This part closes the front and outside of a walking robot's left thigh and keeps the two pulleys of its hip belt apart against a pull of 168 N. With the hip pitch axis as datum (x outward from the roll axis, y back, z down negative), the pulleys turn at (y, z) = (0, 0) and (10.8, −40.4) in collars that need 7 mm holes at x 19; a tensioning roller there moves between 10.5 and 15 mm behind the line joining them, halfway down, and struts meet the same face at y −16.2, z −33.4 and −47.4. The thigh's inner plates offer M2 threads at x −9.5 and 4, on a face at y −21.9 at z −33.9 and −46.9, and on one leaning back 15° at y −18.5, z −63.3; a 36 × 18 mm amplifier sits outside at y −5.9, z −32.5, on four standoffs for 2.4 mm holes, 32 mm apart along z and 14 mm along y, its leads going inward with plugs of 6.2 × 2.8 mm, and two frames a year must survive falls. The knee's lead, with a like plug, comes out forward through the sloping front near x −2, z −60. Above z −30 the front stays open inside x 10, and above z −26 inside x 14, where the hip's yoke swings past as the thigh rises.

Front and side meet at a right angle, and both pulley holes must lie in one sheet to keep their distance. So one piece is cut and folded from 1 mm 5052-H32.

The outer wall carries both 7 mm holes, cut in one laser setting, with 3 mm of metal round them. The belt presses 168 N on a 7 × 1 mm edge, or 24 MPa, which the sheet takes easily. An ear runs back from this wall with a 2.2 mm wide slot across the belt, in which the roller's screw slides to set the tension.

The front wall reaches inward over both inner plates and is screwed to them at four points. With the two struts this ties the outer wall to the servo. Inside x 10 the front wall starts only at z −30, and its edge climbs from there to z −26 at x 14, below the swing of the hip's yoke. Below, the sheet bends back 15° to follow the sloping tabs, and this 18 mm flap guards the knee. Its 8 × 10.5 mm window lets out the knee's lead with its plug. The amplifier gets four small standoff holes and one of 7.5 mm for its plugs.

The part in FreeCAD (millimetres):

```python
"""Thigh frame left."""

import math
import FreeCAD as App
import Part
from FreeCAD import Vector

T = 1
BEND_R = 1  # one thickness
CLEAR = 2.2
LID_STANDOFF_D = 2.4
PIVOT_GAP = 3.5


def polar(r, angle, about=(0, 0)):
    return (about[0] + r * math.cos(math.radians(angle)), about[1] + r * math.sin(math.radians(angle)))


def grid(xs, ys):
    return [(x, y) for x in xs for y in ys]


def pair(half, middle=0):
    return (middle - half, middle + half)


LOW_WIDTH = 18
LEG_LENGTH, LEG_WIDTH, LEG_HEIGHT, LEG_NOSE = 39, 19, 19.5, 9.5  # nose: output axis to the near end
POST_IN = 2.5
LID_L = 36
LID_W = 18
LID_EDGE = 2
CABLE_PASS = 7.5  # a plug of 6.2 x 2.8 goes through it
BELT_PITCH = 3
BELT_TEETH = 45
BELT_BACK = 0.9
PULLEY_TEETH = 17
PITCH_R = PULLEY_TEETH * BELT_PITCH / (2 * math.pi)
ROLLER = (4, 13, 5)
ROLLER_FOOT = (8, 2)
BELT_KINK, ROLLER_SLOT, ROLLER_EAR = 7.5, (10.5, 15), (4, 34)  # the roller sets the tension: slot across the belt, ear along the wall
KINK, KINK_R = math.radians(BELT_KINK), PITCH_R + BELT_BACK + ROLLER[1] / 2
BELT_C = ((BELT_TEETH - PULLEY_TEETH) * BELT_PITCH + 2 * KINK_R * (math.tan(KINK) - KINK)) / (1 + 1 / math.cos(KINK))
BELT_ANGLE = 15  # of the belt against the front wall
LEG_IN = -LOW_WIDTH / 2 - PIVOT_GAP  # the pitch servos lie from here ...
LEG_OUT = LEG_IN + LEG_HEIGHT  # ... to here
LEG_MIDDLE = (LEG_IN + LEG_OUT) / 2
OUTER_X = 19  # inner face of the outer walls
COLLAR_D = 7
EYE_R = 6.5
THIGH_DRIVE = polar(BELT_C, BELT_ANGLE - 90)  # (y, z) from the hip pitch axis
THIGH_FRONT = THIGH_DRIVE[0] - (LEG_LENGTH - LEG_NOSE) - 3.2  # inner face of the front wall; tabs and nuts lie behind it
THIGH_TOP, THIGH_CREST, THIGH_FOOT, THIGH_BACK = -30, -50.5, -52, 5.5
WING_X, WING_TOP, GUARD_X = 14, -6, 8
GUARD_ANGLE = 15
GUARD_L = 18
GUARD_SCREW = 13
THIGH_SCREW_X, THIGH_SCREW_Z = 6.7, 6.5
THIGH_WINDOW, GUARD_WINDOW = (8.4, 12.5), (8, 10.5)
WING_WINDOW = [(9.5, -34.5, 0.5), (14.5, -33.5, 0.5), (14.5, -40, 0.5), (9.5, -44, 0.5)]
THIGH_LID = (-5.9, -32.5)
X = Vector(1, 0, 0)
Y = Vector(0, 1, 0)


def side(x):
    """Placement (y, z) of a wall that lies from x to x + T."""
    return App.Placement(Vector(x, 0, 0), App.Rotation(Vector(1, 1, 1), 120))


def front(y):
    """Placement (x, z) of a wall that lies from y to y - T."""
    return App.Placement(Vector(0, y, 0), App.Rotation(X, 90))


def plate(edges):
    """A plate of thickness T on the XY plane."""
    return Part.Face(Part.Wire(edges)).extrude(Vector(0, 0, T))


def outline(*corners):
    """A polygon; a corner is (u, v) or (u, v, radius)."""
    points = [Vector(c[0], c[1], 0) for c in corners]
    runs = []
    for i, c in enumerate(corners):
        p = points[i]
        if len(c) > 2 and c[2]:
            r = c[2]
            before = (points[i - 1] - p).normalize()
            after = (points[(i + 1) % len(points)] - p).normalize()
            half = before.getAngle(after) / 2
            inward = (before + after).normalize()
            reach = r / math.tan(half)
            runs.append((p + before * reach, p + inward * (r / math.sin(half) - r), p + after * reach))
        else:
            runs.append((p, None, p))
    edges = []
    for (start, middle, end), following in zip(runs, runs[1:] + runs[:1]):
        if middle is not None:
            edges.append(Part.Arc(start, middle, end).toShape())
        edges.append(Part.LineSegment(end, following[0]).toShape())
    return plate(edges)


def lobes(*rounds):
    """An outline drawn taut, anticlockwise, round circles (u, v, radius) and through points (u, v)."""
    rounds = [(*r, 0)[:3] for r in rounds]
    runs = []
    for a, b in zip(rounds, rounds[1:] + rounds[:1]):
        out = math.degrees(math.atan2(b[1] - a[1], b[0] - a[0]) - math.acos((a[2] - b[2]) / math.dist(a[:2], b[:2])))
        runs.append((Vector(*polar(a[2], out, a), 0), Vector(*polar(b[2], out, b), 0), out))
    edges = []
    for centre, before, after in zip(rounds, runs[-1:] + runs[:-1], runs):
        if centre[2]:
            middle = polar(centre[2], before[2] + (after[2] - before[2]) % 360 / 2, centre)
            edges.append(Part.Arc(before[1], Vector(*middle, 0), after[0]).toShape())
        edges.append(Part.LineSegment(after[0], after[1]).toShape())
    return plate(edges)


def patch(u0, u1, v0, v1, radii=(0, 0, 0, 0)):
    """A rectangle with radii at (u0, v0), (u1, v0), (u1, v1) and (u0, v1)."""
    return outline(*[(u, v, r) for (u, v), r in zip(((u0, v0), (u1, v0), (u1, v1), (u0, v1)), radii)])


def holes(d, *points):
    return [Part.makeCylinder(d / 2, T, Vector(u, v, 0)) for u, v in points]


def window(size, point, r=0.6):
    return patch(*pair(size[0] / 2, point[0]), *pair(size[1] / 2, point[1]), (r, r, r, r))


def bend(start, end, first, second, t=T):
    """The bend between two walls whose outer faces look along first and second; start to end is its centre line."""
    a, b, r = Vector(*start), Vector(*end), BEND_R * t / T
    corners = [a + first * r, b + first * r, b + first * (r + t), a + first * (r + t)]
    strip = Part.Face(Part.makePolygon(corners + corners[:1]))
    return strip.revolve(a, first.cross(second).normalize(), math.degrees(first.getAngle(second)))


def lid_holes(centre=(0, 0)):
    return grid(*[pair(size / 2 - LID_EDGE, middle) for size, middle in zip((LID_W, LID_L), centre)])


def along(origin, angle, ahead, aside=0):
    """The point so far ahead of origin at this angle, and aside to its left."""
    return polar(aside, angle + 90, polar(ahead, angle, origin))


def roller(up, off):
    """The point (y, z) so far behind the middle of a belt that runs up (1) or down (-1) from its joint."""
    return along((0, 0), up * (90 - BELT_ANGLE), BELT_C / 2, -up * off)


def roller_ear(up):
    ear = lobes(*[(3, up * ROLLER_EAR[0]), (*roller(up, ROLLER_SLOT[1]), ROLLER_FOOT[0] / 2 + 0.5), (3, up * ROLLER_EAR[1])][::up])
    return ear.cut(lobes(*[(*roller(up, off), CLEAR / 2) for off in ROLLER_SLOT]))


def hip_drive(ahead, aside=0):
    """A thigh point (y, z) along the hip pitch servo; aside is downward."""
    return along(THIGH_DRIVE, 180, ahead, aside)


def guard(down, behind=0):
    """A thigh point (y, z) down the knee guard and behind its inner face."""
    return along((THIGH_FRONT + BEND_R, THIGH_CREST), GUARD_ANGLE - 90, down, behind - BEND_R)


def across(angle):
    """The unit vector at this angle in a link's (y, z) plane."""
    return Vector(0, *polar(1, angle))


GUARD_OUT = across(GUARD_ANGLE + 180)
THIGH_FRONT_SCREWS = grid(pair(THIGH_SCREW_X, LEG_MIDDLE), pair(THIGH_SCREW_Z, THIGH_DRIVE[1]))
THIGH_STRUTS = [hip_drive(LEG_LENGTH - LEG_NOSE - POST_IN, aside) for aside in pair(LEG_WIDTH / 2 - POST_IN)]


def guard_plane():
    """Placement (x, up) of the knee guard."""
    return App.Placement(Vector(0, *guard(0)), App.Rotation(X, 90 + GUARD_ANGLE))


def guard_screw(inward):
    return (LEG_MIDDLE - inward * THIGH_SCREW_X, -GUARD_SCREW)


def make_thigh_frame_left():
    edge, inner = OUTER_X - BEND_R, LEG_IN - T

    front_wall = outline(
        (inner, THIGH_CREST), (GUARD_X, THIGH_CREST), (GUARD_X, THIGH_CREST + 1.5), (GUARD_X + T, THIGH_CREST + 1.5), (GUARD_X + T, THIGH_FOOT),
        (edge, THIGH_FOOT), (edge, WING_TOP), (WING_X, WING_TOP, 1), (WING_X, THIGH_TOP + 3, 2), (WING_X - 3, THIGH_TOP, 2),
        (inner, THIGH_TOP, 1.5))
    front_wall = front_wall.cut([
        window(THIGH_WINDOW, (LEG_MIDDLE, THIGH_DRIVE[1])),
        outline(*WING_WINDOW),
        *holes(CLEAR, *THIGH_FRONT_SCREWS),
    ])
    front_wall.Placement = front(THIGH_FRONT)

    side_wall = lobes((0, 0, EYE_R), (THIGH_FRONT + BEND_R, WING_TOP), (THIGH_FRONT + BEND_R, THIGH_FOOT), (THIGH_BACK - 2, THIGH_FOOT + 2, 2),
                      (*THIGH_DRIVE, EYE_R))
    side_wall = side_wall.fuse(roller_ear(-1)).cut([
        *holes(COLLAR_D, (0, 0), THIGH_DRIVE),  # the wall holds both pulleys apart
        *holes(CLEAR, *THIGH_STRUTS),
        *holes(LID_STANDOFF_D, *lid_holes(THIGH_LID)),
        *holes(CABLE_PASS, THIGH_LID),
    ])
    side_wall.Placement = side(OUTER_X)
    side_bend = bend((edge, THIGH_FRONT + BEND_R, WING_TOP), (edge, THIGH_FRONT + BEND_R, THIGH_FOOT), -Y, X)

    knee_guard = patch(inner, GUARD_X, -GUARD_L, 0, (1.5, 1.5, 0, 0)).cut([
        window(GUARD_WINDOW, (LEG_MIDDLE, -GUARD_L / 2 + 0.5)),
        *holes(CLEAR, guard_screw(1), guard_screw(-1)),
    ])
    knee_guard.Placement = guard_plane()
    guard_bend = bend((inner, THIGH_FRONT + BEND_R, THIGH_CREST), (GUARD_X, THIGH_FRONT + BEND_R, THIGH_CREST), -Y, GUARD_OUT)

    return front_wall.multiFuse([side_bend, side_wall, guard_bend, knee_guard]).removeSplitter()


result = make_thigh_frame_left()
Part.show(result)
```
